- Insulates a 10 kV stud where it passes through a transformer's earthed cover, outdoors in rain.
- Heights are from the cover's top face. Hole: 74 mm. Gasket: 71 mm inside, 104 mm outside, top at 12 mm when squeezed.
- Three metal clamps press down at 32 mm height, from 42 mm radius outward.
- Stud: 12 mm. Its cap's underside lies at 205 mm and squeezes a 30 mm seal ring from 5 to 4 mm.
- A key on the stud, 20 mm wide and 50 mm long, lies across the lower end with its top at -58 mm, under a 1 mm cushion. It must not turn.
- Oil must fill the space round the stud.
- Needed: 240 mm of creepage from clamps to cap, and a 75 kV impulse withstand.
- Neighbouring bushings stand 358 mm away.
- Yearly need: 1,200.

Rain and 10 kV ask for a glazed ceramic, so this is porcelain, shaped before firing. The body is 70 mm across with a 30 mm bore, an even 20 mm wall for most of its length.

A flange 108 mm across and 20 mm thick sits between gasket and clamps. Above it, 171 mm of plain body would fall short of 240 mm of creepage. Three sheds 126 mm across, 45 mm apart, bring it to about 320 mm. Their tops slope outward to shed water, and their edges are rounded.

At the top the bore narrows to 14 mm, which centres the stud and leaves a floor for the seal ring in a recess 2 mm deep. At the bottom a notch 21 mm wide and 6 mm deep holds the key. The key is narrower than the bore, so oil enters beside it. The notch is cut while the clay is still soft.

The model, in CadQuery:

```python
"""HV porcelain."""

import cadquery as cq

THICK_SEAL = 5
SQUEEZED = 0.8  # share of its thickness that a fitted seal keeps
HV_TRUNK, HV_BORE, HV_TAIL, HV_FLANGE, HV_FLANGE_TOP, HV_TOP = 70, 30, 63, 108, 32, 203
SHED_D, SHED_Z, SHED_PITCH, SHEDS, SHED_RIM, SHED_RISE = 126, 90, 45, 3, 8, 20
HV_CAP_D = 62
HV_STUD = 12
HV_SEAL_D, SEAL_RECESS = 30, 2
TAIL_NOTCH_W = 21
TAIL_NOTCH = 6
HV_SEAT_T = 8
BUSHING_SEAT = THICK_SEAL * SQUEEZED


def outline(points):
    """A closed sketch through (u, v) points; a third number rounds that corner."""
    corners = [p[:2] for p in points]
    s = cq.Sketch().polygon(corners + corners[:1])
    for u, v, radius in (p for p in points if len(p) == 3):
        s.vertices(cq.selectors.NearestToPointSelector((u, v, 0))).fillet(radius).reset()
    return s


trunk, rim, half, foot = HV_TRUNK / 2, SHED_D / 2, SHED_RIM / 2, HV_SEAT_T + BUSHING_SEAT
skin = [(HV_BORE / 2, -HV_TAIL), (trunk, -HV_TAIL, 6), (trunk, foot), (HV_FLANGE / 2, foot, 2),
        (HV_FLANGE / 2, HV_FLANGE_TOP, 3), (trunk, HV_FLANGE_TOP, 5)]
for k in range(SHEDS):
    z = SHED_Z + k * SHED_PITCH
    skin += [(trunk, z + half, 5), (rim, z - half - 1, 3), (rim, z + half, 4)]
    skin += [(trunk, z + SHED_RISE, 10)] if k < SHEDS - 1 else [(HV_CAP_D / 2 - 2, HV_TOP, 3)]
seat, throat = HV_TOP - SEAL_RECESS, HV_STUD / 2 + 1
bore = [(HV_SEAL_D / 2 + 2, HV_TOP), (HV_SEAL_D / 2 + 2, seat), (throat, seat), (throat, seat - 20), (HV_BORE / 2, seat - 28)]

notch = (
    cq.Workplane("XY", origin=(0, 0, -HV_TAIL))
    .box(TAIL_NOTCH_W, HV_TRUNK, TAIL_NOTCH, centered=(True, True, False))
)

result = (
    cq.Workplane("XZ")
    .placeSketch(outline(skin + bore))
    .revolve(360, (0, 0, 0), (0, 1, 0))
    .cut(notch)
)
```
